A toy rover needs a flexible bracket that carries both rear wheels and reaches back from a stack of magnetic connectors. We need 50,000 a year.

Datum: middle of the bracket at mid-sheet, X along the axle, Z forward.

- Wheel connectors at (±25.5, 0, −21.1) mm, facing along X, keys pointing back.
- Between these two, a ball link with a magnet in each end, 48 mm from face to face, holds the wheel arms in place.
- Two more connectors lie on each other in the stack, at (0, −0.7, 9.3) and (0, −0.6, 12.3) mm, tilted 1.5° about X. Their keys point to −Y and +Y.
- Each connector fills a hexagonal hole, 10 mm across flats with R2 corners, a corner on its key. Its flange is 17 mm across flats, with a 0.45 mm grip.
- Each wheel carries up to 2.2 N. The stack sees up to 67 N mm and peels at 72.
- No connector may tear off at 90 N.
- It ships flat, under 170 mm long, and is bent by hand.

Two wheel faces and two stacked faces make four arms, so the blank is a square cross with a 30 mm lobe at each corner. It is die-cut from 0.5 mm PP synthetic paper and measures 88 × 88 mm flat. Neighbouring holes are 58 mm apart.

One diagonal pair bends back by 90° at a radius of 13 mm, which sets the wheel faces 51 mm apart at mid-sheet. The other pair folds over the middle, in front of it. The radii there are 4.5 and 6.3 mm, so that one lobe comes to rest a layer of 3.0 mm ahead of the other. With an arm from each side, the stack holds the bracket from above and below.

Round notches leave necks 13 mm wide: 90/(13 × 0.5) = 13.8 MPa under the pull. The tightest fold strains the skin by 0.25/4.5 = 5.6 %. It won't spring back fully, and some curl remains when the rover is taken apart.

The model, in build123d:

```python
"""Axle cross. Origin and Z are the brief's, but its X (the axle) lies here at 45° from +X toward +Y, and its Y at 135°.

The rim, the other sheets and the notes on them belong to the rest of the rover kit, and don't shape this part.
"""

import functools
import math
from typing import NamedTuple
from build123d import *

SHEET = 0.5
KEY = 10.0
KEY_CORNER = 2.0
JOURNAL_D = 8.0
JOURNAL_PLAY = 0.25
LEAD_IN = 0.3
RIM_D, RIM_W, RIM_WALL = 44.0, 8.0, 2.0
BEAD_H, BEAD_W = 0.35, 0.9
BOSS_D, BOSS_W, BOSS_WALL, WEB = 22.0, 7.0, 1.8, 3.0
SPOKES, SPOKE_T, SPOKE_FLANK = 8, 3.6, 25
WINDOW_TIP, WINDOW_W, WINDOW_BOW, WINDOW_CORNER = 11.6, 9.8, 16.0, 0.6
DRAFT = 1.0
LOBE, WAIST, SLOT_W = 15.0, 14.0, 3.0  # slots and their webs are as wide as a steel rule needs
PITCH, LONG_PITCH, LEG_PITCH, STAY_PITCH, YOKE_PITCH = 58.0, 78.0, 47.0, 52.5, 40.0
SIDE_CRANK, SIDE_DROOP, SIDE_KEY, STAY_KEY = 11.0, 5.0, 7.0, 5.7  # a key is the angle of a seat, at which its teeth mesh with its neighbour's
BRACE_PITCH, BRACE_KEY = 68.0, 3.0
HOOD_X, HOOD_Y, HOOD_LAP, HOOD_RIDGE, HOOD_NOTCH, HOOD_KEYS = 28.0, 37.0, 1.0, 28.0, 21.0, (38.3, 140.6)
SHIELD_TAIL, SHIELD_SIDE, SHIELD_KEY = 52.0, 38.7, 80.0
SHIELD_EDGES = (32, 21, -14), (83, 0, 100)  # the webs between these and the slots keep a pulled lobe, with its magnet, on the sheet
SHIELD_SLOTS = (2, 15, 24), (1, 21.2, 24), (-6.5, 27.4, 5.5), (6.5, 27.4, 5.5)
SCREEN_NOSE, SCREEN_SIDE = 69.0, 34.6
SCREEN_NOTCHES = (33, 22, -15), (-24, 16.5, -15)
SCREEN_SLOTS = (10, 3.5, 22), (8.5, 10.5, 21), (-2, 20, 5.5), (9, 20, 5.5)
FORK_STEM, FORK_ARM, FORK_KEY = 25.0, (-9.5, 43.5), 60.0
FORK_NOTCHES = (6, 18.5, -8.5), (-22, 0, -9)  # they leave each arm a neck no narrower than a waist
MOUNT_PITCH = 19.0  # it carries the thruster below the nose
MOUNT_LOBE = 18.0  # behind the thruster: too wide for the small-parts cylinder of EN 71-1
BAND_SIDE, BAND_ENDS = 40.0, ((5, 0, 16), (-16, 0, 14))
BAND_SLOTS = (-5, 3.5, 34), (-4, 10.5, 28)
FLAMES = {  # each starts from its lobe
    "Claw flame": [(14.5, 26.5, -15), (-39.5, 13.5, 39.5), (-28, 47.5, 4), (-25.5, 27.5, -4.5), (-39.5, 21.5, 2.5),
                   (-40.5, 11.5, -4), (-64.5, 10.5, 3.5), (-30, 34, 44), (-16.5, -25.5, -15)],
    "Fan flame": [(14.5, 26.5, -15), (-39, 13, 39), (-24.5, 45.5, 3.5), (-21, 32, -1.5), (-35.5, 30, 3), (-34.5, 20.5, -1.5),
                  (-55.5, 15.5, 3), (-44, 3.5, -1.5), (-46, -3, 2.5), (-22, 39.5, 49.5), (-15.5, -26, -15)],
    "Long flame": [(23.5, 23, -15), (-148.5, 3, 157), (-22.5, 91, 3.5), (-17.5, 44, -1.5), (-26.5, 44.5, 2), (-22, 19.5, -1.5),
                   (-37, 19, 4), (-20.5, 16.5, 20.5), (-22, -11, -7)],
    "Short flame": [(1, 30.5, -15), (-26.5, 41.5, 5), (-25, 9, -6), (-35, -18, 3), (-25.5, -21.5, -1.5), (-21, -27.5, 4)],
    "Spur flame": [(-38, -9, 39.5), (-47.5, 27, 3.5), (-34, 13.5, -2.5), (-50, 5, 2.5), (-42, -2, -1.5), (-75, 6, 2), (-12.5, 83.5, 99)],
}
TUBE_BEND = (90, 3, -90, 11)
REAR_YOKE_BEND = (0, 19, -90, 6.5)
LOOP_BENDS = (0, 28, 49, 10.1), (0, 45.5, 115, 7.5)
BAND_BENDS = (90, 10.5, -180, 6), (-90, 13, -180, 4.5)
SCREEN_NOSE_BENDS, SCREEN_SIDE_BEND = ((0, 22.7, -82, 7), (0, 38.5, 121.7, 6.5)), (103.2, 6.5, -59, 9.7)
STRUT_BENDS = (-58.1, 9.4, -35.2, 9.3), (14.8, 42.8, 11.7, 12.5)
RIGHT_RAIL_BENDS = (130, 10.5, -65, 9), (193.3, 35.5, 23.5, 17.5)
LEFT_RAIL_BENDS = (136, 15, -56, 6), (218.5, 25, 26, 7.5)
AXLE_BEND, AXLE_LAPS = (45, 12.5, -90, 13), ((135, 13.1, 178.6, 4.5), (315, 10.9, 181.5, 6.3))
SHIELD_TAIL_BEND, SHIELD_SIDE_BEND = (0, 19.1, -29.5, 11.5), (101, 13.7, -76.9, 10.5)
HOOD_SIDE_BEND, HOOD_LAPS = (100, 9.2, -76.1, 6.3), ((138.3, 26.8, -91.5, 5.5), (-139.9, 25.2, -97.4, 5))
LEG_BEND = (19.6, 18.1, -17, 40)
LEFT_STAY_BEND, RIGHT_STAY_BEND = (34.1, 9.1, -84, 16.2), (-34.2, 13.3, -83.9, 8.1)
FRONT_YOKE_BEND = (0, 18, -90, 7.5)
BRACE_BENDS = (-12.7, 11.3, -27, 9.6), (-5.4, 41.5, 76.6, 5.9)  # it passes under the front yoke, clear of the thruster
MOUNT_BEND = (0, 8.7, -8, 12)
CONE_STEM_BEND = (0, 5.4, 80.9, 6.7)
CONE_LAPS = ((109.8, 7.9, -75.3, 7.4), (115.4, 20.8, -98.8, 6.9)), ((-108.8, 8.6, -106.6, 6.5), (-117.1, 22.8, -74.6, 6.7))


def toward(angle, length=1.0):
    return Vector(length * math.cos(math.radians(angle)), length * math.sin(math.radians(angle)))


def hexagon(across):
    with BuildSketch() as key:
        RegularPolygon(across / 2, 6, major_radius=False)
        fillet(key.vertices(), KEY_CORNER)
    return key.sketch


def make_rim():
    """Alike on both sides of z = 0."""
    bore, lean = (JOURNAL_D + JOURNAL_PLAY) / 2, math.tan(math.radians(DRAFT))
    inside, edge, boss, end = RIM_D / 2 - RIM_WALL, RIM_W / 2, BOSS_D / 2, BOSS_W / 2
    with BuildSketch() as window:
        with BuildLine():
            tip, left, right = (WINDOW_TIP, 0), (inside, WINDOW_W / 2), (inside, -WINDOW_W / 2)
            RadiusArc(tip, left, WINDOW_BOW)
            Line(left, right)
            RadiusArc(right, tip, WINDOW_BOW)
        make_face()
        Circle(inside - 0.1, mode=Mode.INTERSECT)
        fillet(window.vertices().group_by(Axis.X)[-1], WINDOW_CORNER)
        fillet(window.vertices().sort_by(Axis.X)[0], WINDOW_CORNER)
    with BuildPart() as openings:
        with BuildSketch():
            add(window.sketch)
        extrude(amount=edge, dir=(0, 0, 1), taper=-SPOKE_FLANK)
        mirror(about=Plane.XY)
    with BuildPart() as rim:
        Cylinder(inside + 0.5, SPOKE_T)
        with PolarLocations(0, SPOKES):
            add(openings.part, mode=Mode.SUBTRACT)
        with BuildSketch(Plane.XZ) as section:
            Polygon((inside, 0), (RIM_D / 2 + BEAD_H, 0), (RIM_D / 2 + BEAD_H, BEAD_W / 2 - BEAD_H), (RIM_D / 2, BEAD_W / 2),
                    (RIM_D / 2 - lean * edge, edge), (inside + 0.2, edge), align=None)
            fillet(section.vertices().group_by(Axis.Y)[-1], 0.5)
            Polygon((0, 0), (boss + 0.3, 0), (boss, end), (0, end), align=None)
            fillet(section.vertices().filter_by(lambda v: abs(v.X - boss) < 1e-6), 0.8)
            mirror(about=Plane.XZ)
        revolve(axis=Axis.Z)
        with BuildSketch(Plane.XZ):  # the bearing's bore, and the coring under the hub and its cap
            Polygon((0, 0), (bore, 0), (bore, end - LEAD_IN), (bore + LEAD_IN, end), (0, end), align=None)
            Polygon((bore + BOSS_WALL, end), (bore + BOSS_WALL + 0.2, WEB / 2), (boss - BOSS_WALL - 0.2, WEB / 2), (boss - BOSS_WALL, end), align=None)
            mirror(about=Plane.XZ)
        revolve(axis=Axis.Z, mode=Mode.SUBTRACT)
    return rim.part


class Blank(NamedTuple):
    rounds: list
    seats: list
    slots: list = ()


def mirrored(things):
    """Circles or slots on the other side of the X axis, in the order that an outline meets them."""
    return [(x, -y, size) for x, y, size in reversed(things) if y]


def turned_over(blank):
    return Blank([(x, -y, r) for x, y, r in reversed(blank.rounds)], [(x, -y, -angle) for x, y, angle in blank.seats])


def arm_rounds(pitch, angle=0):
    """A waist, a lobe and a waist, out from a lobe at the origin."""
    hollow = ((pitch / 2) ** 2 + (WAIST / 2) ** 2 - LOBE**2) / (2 * LOBE - WAIST)
    middle, aside = toward(angle, pitch / 2), toward(angle + 90, WAIST / 2 + hollow)
    return [(p.X, p.Y, r) for p, r in ((middle - aside, -hollow), (middle * 2, LOBE), (middle + aside, -hollow))]


def notch(a, b):
    """The half-round hollow between two lobes."""
    return (a[0] + b[0]) / 2, (a[1] + b[1]) / 2, LOBE - math.dist(a[:2], b[:2]) / 2


def strip_blank(pitch, key=0):
    return Blank([(0, 0, LOBE), *arm_rounds(pitch)], [(0, 0, 180), (pitch, 0, key)])


def stay_blank():
    return strip_blank(STAY_PITCH)._replace(seats=[(0, 0, 180 - STAY_KEY), (STAY_PITCH, 0, STAY_KEY)])


def side_blank():
    rail = 180 - SIDE_CRANK
    foot, end = toward(-SIDE_DROOP, PITCH), toward(rail, PITCH)
    rounds = [(0, 0, LOBE), *arm_rounds(PITCH, -SIDE_DROOP), (0, 0, LOBE), *arm_rounds(PITCH, rail)]
    return Blank(rounds, [(0, 0, 0), (foot.X, foot.Y, -SIDE_DROOP), (end.X, end.Y, rail + SIDE_KEY)])


def yoke_blank():
    rounds = [(0, 0, LOBE), *arm_rounds(YOKE_PITCH), (0, 0, LOBE), *arm_rounds(YOKE_PITCH, 180)]
    return Blank(rounds, [(0, 0, 0), (YOKE_PITCH, 0, 0), (-YOKE_PITCH, 0, 180)])


def cross_blank():
    a = PITCH / 2
    seats = [(a, a, 45), (-a, a, 135), (-a, -a, 225), (a, -a, 315)]
    return Blank([c for k in range(4) for c in ((*seats[k][:2], LOBE), notch(seats[k], seats[k - 3]))], seats)


def hood_blank():
    """One front arm is longer, since it laps over the other."""
    rear, front = HOOD_KEYS
    seats = [(HOOD_X, HOOD_Y, rear), (-HOOD_X, HOOD_Y + HOOD_LAP, front), (-HOOD_X, -HOOD_Y, -front), (HOOD_X, -HOOD_Y, -rear)]
    end = HOOD_RIDGE / 2 + HOOD_NOTCH
    hollows = notch(*seats[:2]), (-end, 0, -HOOD_NOTCH), notch(*seats[2:]), (end, 0, -HOOD_NOTCH)
    return Blank([c for seat, hollow in zip(seats, hollows) for c in ((*seat[:2], LOBE), hollow)], seats)


def star_blank(stem, arm, key, notches, slots=()):
    """Three lobes: one on the X axis and one to each side."""
    half = [(stem, 0, LOBE), notches[0], (*arm, LOBE), notches[1]]
    return Blank(half + mirrored(half), [(stem, 0, 0), (*arm, key), (arm[0], -arm[1], -key)], [*slots, *mirrored(slots)])


def mount_blank():
    return Blank([(0, 0, LOBE), (MOUNT_PITCH, 0, MOUNT_LOBE)], [(0, 0, 180), (MOUNT_PITCH, 0, 0)])


def band_blank():
    front, back = BAND_ENDS
    return Blank([front, (0, BAND_SIDE, LOBE), back, (0, -BAND_SIDE, LOBE)], [(0, BAND_SIDE, 90), (0, -BAND_SIDE, -90)], [*BAND_SLOTS, *mirrored(BAND_SLOTS)])


def belt(rounds):
    """For each circle of an outline: its centre, its radius, the angle at which the belt meets it, and the angle that it wraps."""
    leaves = []
    for (x0, y0, r0), (x1, y1, r1) in zip(rounds, rounds[1:] + rounds[:1]):
        lean = max(-1, min(1, round((r0 - r1) / math.hypot(x1 - x0, y1 - y0), 9)))
        leaves.append(math.degrees(math.atan2(y1 - y0, x1 - x0) - math.acos(lean)))
    return [(Vector(x, y), r, leaves[k - 1], (leaves[k] - leaves[k - 1]) % math.copysign(360, r)) for k, (x, y, r) in enumerate(rounds)]


def flat(blank):
    arcs = [[centre + toward(start + share * wrap, r) for share in (0, 0.5, 1)] for centre, r, start, wrap in belt(blank.rounds)]
    key = hexagon(KEY)
    with BuildSketch() as sketch:
        with BuildLine():
            for before, arc in zip(arcs[-1:] + arcs, arcs):
                if (arc[0] - before[2]).length > 1e-6:
                    Line(before[2], arc[0])
                ThreePointArc(*arc)
        make_face()
        for x, y, angle in blank.seats:
            with Locations((x, y)):
                add(key, rotation=angle, mode=Mode.SUBTRACT)
        for x, y, length in blank.slots:
            with Locations((x, y)):
                SlotOverall(length, SLOT_W, mode=Mode.SUBTRACT)
    face = sketch.face()
    return face if face.normal_at().Z > 0 else -face


def flipped(bends, about=0):
    """The same bends mirrored about a line through the origin."""
    return tuple((2 * about - heading, *rest) for heading, *rest in bends)


def bend_width(bend):
    return math.radians(abs(bend[2])) * bend[3]


def bend_move(bend, share=1.0):
    """Carries what lies beyond that share of a bend from the flat to its place."""
    heading, start, angle, radius = bend
    axis = Rot(0, 0, heading) * Pos(start, 0, math.copysign(radius, angle))
    return axis * Rot(0, -angle * share, 0) * Pos(-bend_width(bend) * share, 0, 0) * axis.inverse()


def carried(bends):
    return functools.reduce(lambda place, bend: place * bend_move(bend), bends, Location())


def parted(face, heading, start):
    """The parts of a flat face before and beyond a line."""
    field = Rot(0, 0, heading) * Pos(start + 200, 0) * Face.make_rect(400, 400)
    return face.cut(field).faces(), [f for part in face.intersect(field) for f in part.faces()]


def facets(blank, arms):
    """The blank cut up along its bends: the faces that stay flat and those that lie in a bend, each with the bends that lead to it."""
    flats, zones = [(flat(blank), ())], []
    for (x, y, angle), bends in zip(blank.seats, arms):
        tip = Vector(x, y) + toward(angle, LOBE - 2)
        for k, bend in enumerate(bends):
            face, done = next(facet for facet in flats if facet[0].is_inside(tip))
            if len(done) == k:
                arm = next(f for f in parted(face, *bend[:2])[1] if f.is_inside(tip))
                zone, beyond = parted(arm, bend[0], bend[1] + bend_width(bend))
                flats.remove((face, done))
                flats += [(f, done) for f in face.cut(arm).faces()] + [(f, (*done, bend)) for f in beyond]
                zones += [(f, (*done, bend)) for f in zone]
    return flats, zones


def wrapped(face, bend):
    """The sheet of a flat face that lies in a bend, laid round the bend's cylinder."""
    heading, start, angle, radius = bend

    def lay(point):
        share = (point.dot(toward(heading)) - start) / bend_width(bend)
        return (bend_move(bend, share) * Pos(point.X, point.Y, -SHEET / 2)).position

    def rim(wire):
        edges = []
        for edge in wire.edges():
            if edge.geom_type == GeomType.LINE and abs((edge % 0).dot(toward(heading))) < 1e-6:
                edges.append(Edge.make_line(lay(edge @ 0), lay(edge @ 1)))
            else:
                steps = 8 + int(2 * edge.length)
                edges.append(Edge.make_spline([lay(edge @ (k / steps)) for k in range(steps + 1)]))
        return Wire(edges)

    arc = Edge.make_three_point_arc(*[lay(toward(heading, start + f * bend_width(bend)) + toward(heading + 90, -100)) for f in (-0.1, 0.5, 1.1)])
    drum = Face.extrude(arc, toward(heading + 90, 200))
    laid = drum.cut(drum.make_holes([rim(face.outer_wire())])).face()
    if face.inner_wires():
        laid = laid.make_holes([rim(wire) for wire in face.inner_wires()])
    up = bend_move(bend, 0.5).z_axis.direction
    return Solid.thicken(laid, math.copysign(SHEET, drum.normal_at(arc @ 0.5).dot(up)))


SHEETS = {
    "Tube cross": (cross_blank(), [[TUBE_BEND]] * 2 + [flipped([TUBE_BEND])] * 2),
    "Rear yoke": (yoke_blank(), [[], [REAR_YOKE_BEND], flipped([REAR_YOKE_BEND], 90)]),
    "Tail loop": (strip_blank(LONG_PITCH), [[], LOOP_BENDS]),
    "Tail band": (band_blank(), [BAND_BENDS[:1], BAND_BENDS[1:]]),
    "Screen": (star_blank(SCREEN_NOSE, (0, SCREEN_SIDE), 90, SCREEN_NOTCHES, SCREEN_SLOTS), [SCREEN_NOSE_BENDS, [SCREEN_SIDE_BEND], flipped([SCREEN_SIDE_BEND])]),
    "Right side": (side_blank(), [[], STRUT_BENDS, RIGHT_RAIL_BENDS]),
    "Left side": (turned_over(side_blank()), [[], flipped(STRUT_BENDS), flipped(LEFT_RAIL_BENDS)]),
    "Axle cross": (cross_blank(), [[AXLE_BEND], AXLE_LAPS[:1], flipped([AXLE_BEND], 135), AXLE_LAPS[1:]]),
    "Shield": (star_blank(SHIELD_TAIL, (0, SHIELD_SIDE), SHIELD_KEY, SHIELD_EDGES, SHIELD_SLOTS), [[SHIELD_TAIL_BEND], [SHIELD_SIDE_BEND], flipped([SHIELD_SIDE_BEND])]),
    "Hood": (hood_blank(), [[HOOD_SIDE_BEND], [HOOD_SIDE_BEND, HOOD_LAPS[0]], [*flipped([HOOD_SIDE_BEND]), HOOD_LAPS[1]], flipped([HOOD_SIDE_BEND])]),
    "Left leg": (strip_blank(LEG_PITCH), [[], [LEG_BEND]]),
    "Right leg": (strip_blank(LEG_PITCH), [[], flipped([LEG_BEND])]),
    "Left stay": (stay_blank(), [[], [LEFT_STAY_BEND]]),
    "Right stay": (turned_over(stay_blank()), [[], [RIGHT_STAY_BEND]]),
    "Front yoke": (yoke_blank(), [[], [FRONT_YOKE_BEND], flipped([FRONT_YOKE_BEND], 90)]),
    "Brace": (strip_blank(BRACE_PITCH, BRACE_KEY), [[], BRACE_BENDS]),
    "Thruster mount": (mount_blank(), [[], [MOUNT_BEND]]),
    "Nose cone": (star_blank(FORK_STEM, FORK_ARM, FORK_KEY, FORK_NOTCHES), [[CONE_STEM_BEND], *CONE_LAPS]),
    **{name: (Blank([(0, 0, LOBE), *rounds], [(0, 0, 0)]), [[]]) for name, rounds in FLAMES.items()},
}
SHEETS["Green fan flame"] = SHEETS["Fan flame"]
rim = make_rim()
name = "Axle cross"

flats, zones = facets(*SHEETS[name])
parts = [carried(bends) * Pos(0, 0, -SHEET / 2) * Solid.extrude(face, (0, 0, SHEET)) for face, bends in flats]
parts += [carried(bends[:-1]) * wrapped(face, bends[-1]) for face, bends in zones]
with BuildPart() as sheet:
    add(parts)

result = sheet.part
```
